A robot's skirt is a round plastic shell in a front and a rear half, which meet on the left and right. Behind each seam, 260 mm above the floor, something must keep the halves flush and let the rear one be unscrewed. Two a year, preferably one design for left and right.

The wall is 3 mm thick. Near this height its outer skin is a surface of revolution about the robot's upright axis. The profile is an arc of 205 mm radius, centred 235 mm from the axis and 212 mm above the floor. The gap between the halves is 0.4 mm.

The piece stays on the front half for good. The rear half has a 4.5 mm hole, 14 mm from the seam, for an M4 screw driven from outside, and comes off for repairs. Expect pushes of about 50 N from hands and feet.

It has to lie against a wall that curves in both directions, so I sinter it in PA12, which gives the curved face without a tool.

The block is 56 mm long and 24 high, centred on the seam. That leaves 28 mm of length to bond to the front half and as much behind the rear one. Its outer face follows the inside of the shell, and about 11 mm of thickness remains, ample for a heat-set M4 insert 6 mm long. A thread cut in the nylon itself would wear each time the skirt comes off.

There is a 5 mm insert hole 14 mm to each side of the seam, though only the rear one gets an insert. Turned half round the robot's axis, the same piece then fits the other side, where front and rear change places.

The part in build123d (millimetres):

```python
"""Lower cleat."""

import functools
import math
from build123d import *

sin, cos, tan = (lambda a, f=f: f(math.radians(a)) for f in (math.sin, math.cos, math.tan))
INSERT_HOLE = 5
WALL = 3
RIM_R, RIM_Z, RIM_SLOPE = 330, 25, 45
SKIRT_RUNS = [(0, 42), (420, 11), (170, 34), (205, 41), (0, 270)]  # (radius, degrees) or (0, length), from the rim up
CLEAT_Z, CLEAT_Y, CLEAT = [260, 450], 14, (56, 24, 14)
HIGH = (Align.CENTER, Align.CENTER, Align.MAX)
CUT, COMMON = Mode.SUBTRACT, Mode.INTERSECT


def chain(start, heading, runs, inset=0):
    """Tangent lines and arcs in XY, as (start, middle, end) points; inset moves them to their left."""
    at, found = Vector(*start), []
    left = lambda a: Vector(-sin(a), cos(a))
    for radius, amount in runs:
        if radius:
            signed = math.copysign(radius, amount)
            centre = at + left(heading) * signed
            found.append([centre - left(heading + amount * k / 2) * (signed - inset) for k in range(3)])
            heading += amount
            at = centre - left(heading) * signed
        else:
            way = Vector(cos(heading), sin(heading)) * amount
            found.append([at + way * k / 2 + left(heading) * inset for k in range(3)])
            at += way
    return found


def edge_of(a, middle, b):
    return Edge.make_line(a, b) if (middle - (a + b) / 2).length < 1e-6 else Edge.make_three_point_arc(a, middle, b)


def skirt_line(inset):
    return [edge_of(*run) for run in chain((RIM_R - 20 / tan(RIM_SLOPE), RIM_Z - 20), RIM_SLOPE,
                                           [(0, 20 / sin(RIM_SLOPE) + SKIRT_RUNS[0][1]), *SKIRT_RUNS[1:]], inset)]


@functools.cache
def skirt_point(z, inset=0):
    """Radius of the skirt at height z, and the slope of its wall there."""
    edge = next(e for e in skirt_line(inset) if (e @ 1).Y >= z)
    low, high = 0, 1
    for _ in range(30):
        t = (low + high) / 2
        low, high = (t, high) if (edge @ t).Y < z else (low, t)
    return (edge @ t).X, math.degrees(math.atan2((edge % t).Y, (edge % t).X))


def on_skirt(turn, z, level=False):
    """A place on the skirt, turn degrees from the front: Z points out of it, Y up along it."""
    radius, slope = skirt_point(z)
    return Rot(0, 0, turn) * Pos(0, -radius, z) * Rot(90 if level else 180 - slope, 0, 0)


@functools.cache
def skirt_body(inset, start=0, sweep=360):
    """The skirt as a full solid, inset under its skin, over sweep degrees from start (0 is the front)."""
    line = skirt_line(inset)
    a, b = line[0] @ 0, line[-1] @ 1
    section = Face(Wire([*line, *Wire.make_polygon([b, (0, b.Y), (0, a.Y), a], close=False).edges()]))
    return Solid.revolve(Rot(0, 0, start - 90) * Rot(90, 0, 0) * section, sweep, Axis.Z)


def cleat_place(turn, z, way=1):
    return on_skirt(turn + way * math.degrees(CLEAT_Y / skirt_point(z)[0]), z)


def drill(places, d, depth=30, above=15):
    """Holes along the places' Z, in the part being built."""
    with Locations(*(place * Pos(0, 0, above) for place in places)):
        Cylinder(d / 2, depth + above, align=HIGH, mode=CUT)


SIDES = (1, -1)  # from the seam toward the rear, and toward the front


def skirt_lining(turn):
    return skirt_body(WALL + 0.03, turn - 25, 50)


z = CLEAT_Z[0]

with BuildPart() as part:
    with Locations(on_skirt(90, z)):
        Box(*CLEAT, align=HIGH)
    add(skirt_lining(90), mode=COMMON)
    drill([cleat_place(90, z, way) for way in SIDES], INSERT_HOLE)

result = part.part
```
